This part closes the underside of a sealed sail servo that may stand in bilge water. Positions are from the centre of the servo's base plane, z up, y lengthwise, in mm.
1. It meets the case at z 3.5: outline 44x23, eight-sided opening 19.2x40.2 with corners cut 4.8. A 1 mm cord seals the joint.
2. Four 2 mm screws come up through it on 18.4x39.4. Heads are 4 across and 1.2 high, each with a 2x0.5 O-ring, and may not stand below z 0.
3. A board, 16.4x31.6x0.8, has its underside at z 3.1 and solder points down to z 2.5. It needs support from below at y 2.8 and 13.5, outside x ±7, where ribs of the case lie on its top at z 3.9.
4. The lead's 1.4 mm cores pass at z 5.6. A fixed jaw presses on them from above at y 17.1, with its face at z 6.15. The lead leaves at the +y end through a rubber grommet, in a notch 7 wide in the case's wall that is open at z 3.5; the cover must close the notch and press on the grommet.
5. A rib about 1 mm wide comes down to z 3.6 at the −y end, x 0. The cover must fit one way round only.
6. 20,000 are needed each year.

It is a shallow tray with many small features, so I mould it in PBT with 30% glass. The floor is 1.5 mm thick, which leaves 1 mm under the solder points.

The seal decides the rim. A spigot 1 mm high centres the cover with 0.05 mm of play, and the cord lies round it in a groove 0.75 deep, squeezed by a quarter. Under the lead the rim runs on unbroken, and the cord presses on the grommet instead of the case. A 1.6 mm gap in the spigot lets the case's rib in at one end; turned round, the cover can't close.

The screws stand outside the cord, in corner reliefs whose ceilings lie at z 1.3. The 1.2 mm heads stay 0.1 above the base. Each hole has a gland 0.4 deep that squeezes its 0.5 mm O-ring.

Four posts end 0.2 mm under the board, so they trap it without bending it. A jaw rises to z 5.05. With the one above it leaves 1.1 mm for the 1.4 mm cores and clamps them as the screws are tightened. Its edges are rounded to spare the insulation.

The part in CadQuery (millimetres):

```python
"""Bottom cover."""

import math
import cadquery as cq

CASE_W = 23
CASE_L = 44
LOWER_SEAM = 3.5
SEAM_BREAK = 0.2
CORNER_R, EDGE_R, CREASE_R = 1.5, 1, 0.25
WALL = 1.5
RIB = 1
DRAFT = 0.5
LEAD_IN = 0.3
INSIDE_R = 0.5
RELIEF, RELIEF_H, RELIEF_R, RELIEF_EDGE_R = 4.5, 1.3, 2.1, 0.4
SPIGOT_W = 19.1
SPIGOT_L = 40.1
SPIGOT_CUT = 4.8
SPIGOT_R = 1.5
SPIGOT_H = 1
KEY_GAP = 1.6  # a gap in the bottom cover's spigot takes a rib of the middle case, so that the cover goes on one way only
GROOVE_W = 1.25
GROOVE_DEPTH = 0.75
SCREW_X = 18.4
SCREW_Y = 39.4
SCREW_CLEAR = 2.2
SCREW_GLAND_D = 3.2
SCREW_GLAND_DEPTH = 0.4
BOARD_Z = 3.1
LEDGE_YS = (2.8, 13.5)
LEDGE_X = 7
BOARD_PLAY = 0.2
CLAMP_Y = 17.1
CLAMP_W = 7
CLAMP_GAP = 1.1
LEAD_Z = 5.6


def level(z):
    return cq.Workplane("XY", origin=(0, 0, z))


def slope(angle):
    return math.tan(math.radians(angle))


def case_outline():
    """The outside of the case at the lower seam, where it is widest."""
    return cq.Sketch().rect(CASE_W, CASE_L).vertices().fillet(CORNER_R)


def octagon(grown=0.0):
    """The spigot's outline, grown all round."""
    x, y = SPIGOT_W / 2 + grown, SPIGOT_L / 2 + grown
    cut = SPIGOT_CUT + 2 * grown * slope(22.5) * math.sqrt(0.5)
    points = [
        (x, cut - y),
        (x, y - cut),
        (x - cut, y),
        (cut - x, y),
        (-x, y - cut),
        (-x, cut - y),
        (cut - x, -y),
        (x - cut, -y),
    ]
    return cq.Sketch().polygon(points + points[:1]).vertices().fillet(SPIGOT_R + grown)


def well(z, grown, depth):
    """An eight-sided room that opens upwards at z, with draft and a rounded floor."""
    return (
        level(z)
        .placeSketch(octagon(grown))
        .extrude(-depth, taper=DRAFT)
        .faces("<Z")
        .edges()
        .fillet(min(INSIDE_R, (SPIGOT_R + grown) / 2))
    )


def sealing_rim(z):
    """A spigot that stands on z, with a lead-in at its top."""
    return (
        level(z)
        .placeSketch(octagon())
        .extrude(SPIGOT_H)
        .faces(">Z")
        .edges()
        .chamfer(LEAD_IN)
        .cut(level(z).placeSketch(octagon(-RIB)).extrude(SPIGOT_H))
    )


def gasket_groove(z):
    """The groove that hangs under z, round the spigot."""
    return (
        level(z)
        .placeSketch(octagon(GROOVE_W))
        .extrude(-GROOVE_DEPTH)
        .cut(level(z).placeSketch(octagon()).extrude(-GROOVE_DEPTH))
    )


def clamp_jaw(root_z, face_z):
    """The lower jaw of the lead's clamp, with rounded edges where it presses into the insulation."""
    return (
        level(root_z)
        .center(0, CLAMP_Y)
        .rect(CLAMP_W, WALL)
        .extrude(face_z - root_z, taper=DRAFT)
        .faces(">Z")
        .edges("|X")
        .fillet(CREASE_R)
    )


def sole():
    """The part of the bottom cover that stands on the floor, between the corner reliefs."""
    reliefs = (
        level(LOWER_SEAM)
        .rarray(CASE_W, CASE_L, 2, 2)
        .rect(2 * RELIEF, 2 * RELIEF)
        .extrude(-LOWER_SEAM)
        .edges("|Z")
        .fillet(RELIEF_R)
    )
    return (
        level(LOWER_SEAM)
        .placeSketch(case_outline())
        .extrude(-LOWER_SEAM, taper=DRAFT)
        .faces("<Z")
        .edges()
        .fillet(EDGE_R)
        .cut(reliefs)
    )


cover = (
    level(LOWER_SEAM)
    .placeSketch(case_outline())
    .extrude(RELIEF_H - LOWER_SEAM, taper=DRAFT)
    .faces("<Z")
    .edges()
    .fillet(RELIEF_EDGE_R)
    .union(sole())
    .faces(">Z")
    .edges()
    .chamfer(SEAM_BREAK)
)

# Tray, keyed spigot, groove, board posts, the clamp's lower jaw and screw holes
cover = (
    cover.cut(well(LOWER_SEAM, -RIB, LOWER_SEAM - WALL))
    .union(sealing_rim(LOWER_SEAM))
    .cut(gasket_groove(LOWER_SEAM))
)

key = (
    cq.Workplane("XZ", origin=(0, -SPIGOT_L / 2, LOWER_SEAM))
    .polyline(
        [
            (-KEY_GAP / 2, 0),
            (KEY_GAP / 2, 0),
            (KEY_GAP / 2 + LEAD_IN, SPIGOT_H),
            (-KEY_GAP / 2 - LEAD_IN, SPIGOT_H),
        ]
    )
    .close()
    .extrude(-2 * RIB)
)
cover = cover.cut(key)

tray_x = (SPIGOT_W - RIB) / 2
ledges = (
    level(WALL)
    .pushPoints([(side * (LEDGE_X + tray_x) / 2, y) for side in (-1, 1) for y in LEDGE_YS])
    .rect(tray_x - LEDGE_X, RIB)
    .extrude(BOARD_Z - BOARD_PLAY - WALL, taper=1)
)
cover = cover.union(ledges).union(clamp_jaw(WALL, LEAD_Z - CLAMP_GAP / 2))

screws = level(RELIEF_H).rarray(SCREW_X, SCREW_Y, 2, 2)
cover = cover.cut(screws.circle(SCREW_CLEAR / 2).extrude(LOWER_SEAM))
glands = level(RELIEF_H).rarray(SCREW_X, SCREW_Y, 2, 2)
cover = cover.cut(glands.circle(SCREW_GLAND_D / 2).extrude(SCREW_GLAND_DEPTH))

result = cover
```
